Two screened leads come out of a moving saddle through a plastic duct and go on to their plugs. A tug at the plugs must not reach the wiring inside, so the leads need to be gripped where they emerge.

Datum: the saddle's side face, midway between the two fixing threads; x along the face, y outward, z along the leads.

- M3 threads at x = ±12.5, z = 0.
- Between them the face has a notch 16 mm wide. The duct stands in it, 15.6 mm wide, with its flat outer face at y = 1.2.
- The leads lie against the duct, parallel to z: 3.0 mm across at x = 6, and 3.9 mm at x = -6.
- Another bracket begins at z = 9.5. On every second saddle a round plug, 21 mm across, lies above instead, along x with its axis at y = 12, z = 15.
- The grip must not crush the screens, and must reopen for service.
- 120 a year, in clean indoor air.

A bar across the notch can hold both leads with the two screws. I make it 33 × 8 × 7 mm, so each end seats on 8.5 mm of saddle face and sets the grip; the screws cannot overtighten it.

The leads differ by 0.9 mm, so each gets its own 4 mm wide groove. Each groove leaves 0.2 mm less than its lead's diameter above the duct, enough to grip without crushing the braid. Between the grooves the bar clears the duct by 0.5 mm, so it presses on the leads alone, and the duct backs them. At least 2.1 mm of material remains behind the deeper groove.

Acetal is kind to the bare braid and needs no finish. With 120 pieces a year I mill it from bar instead of paying for a mould. The 8 mm height stays 5.5 mm clear of the bracket above, and the bar's top edge 1.6 mm clear of the plug.

CAD program (FreeCAD, mm):

```python
"""Lead clamp. Bridges the saddle's notch and presses both leads against the duct; the saddle's side face is at y = 82.5, the screws at z = 49"""

import FreeCAD as App
import Part
from FreeCAD import Vector

SADDLE_W = 165
CHANNEL_W = 16
CHANNEL_Z = 35
LEAD_PITCH = 12
LEAD_D = {1: 3, -1: 3.9}  # over their screens: the motor lead on the duct's +X side, the feedback lead on its -X side
DUCT_BEND, DUCT_LANE = 7, 4  # the leads' inner radius, and the room beside each wall
DUCT_DIP = (58.7, CHANNEL_Z + DUCT_LANE + DUCT_BEND)
DUCT_CREST = (DUCT_DIP[0] + 2 * DUCT_BEND + DUCT_LANE, 51)  # the centre, (y, z), of the leads' bend over the duct's top
DUCT_OUT_Y = DUCT_CREST[0] + DUCT_BEND
LEAD_CLAMP_L, LEAD_CLAMP_T, LEAD_CLAMP_Z = 33, 7, (45, 53)
LEAD_CLAMP_PITCH, LEAD_CLAMP_SCREW_Z = 25, sum(LEAD_CLAMP_Z) / 2
LEAD_SQUEEZE = 0.2
CLAMP_PLAY = 0.5
CLEAR = {2.5: 2.7, 3: 3.4, 4: 4.5, 5: 5.5, 6: 6.6}
PY = Vector(0, 1, 0)


def span(size, middle=0):
    return middle - size / 2, middle + size / 2


def slab(x, y, z):
    return Part.makeBox(x[1] - x[0], y[1] - y[0], z[1] - z[0], Vector(x[0], y[0], z[0]))


edge = SADDLE_W / 2
clamp = slab(span(LEAD_CLAMP_L), (edge, edge + LEAD_CLAMP_T), LEAD_CLAMP_Z)
corners = [e for e in clamp.Edges if abs(e.Length - LEAD_CLAMP_T) < 1e-6]
clamp = clamp.makeFillet(2, corners)

cuts = [slab(span(CHANNEL_W), (edge, DUCT_OUT_Y + CLAMP_PLAY), LEAD_CLAMP_Z)]
for side, d in LEAD_D.items():
    cuts.append(slab(span(DUCT_LANE, side * LEAD_PITCH / 2), (edge, DUCT_OUT_Y + d - LEAD_SQUEEZE), LEAD_CLAMP_Z))
for x in span(LEAD_CLAMP_PITCH):
    cuts.append(Part.makeCylinder(CLEAR[3] / 2, LEAD_CLAMP_T, Vector(x, edge, LEAD_CLAMP_SCREW_Z), PY))

for tool in cuts:
    clamp = clamp.cut(tool)

result = clamp.removeSplitter()
Part.show(result)
```
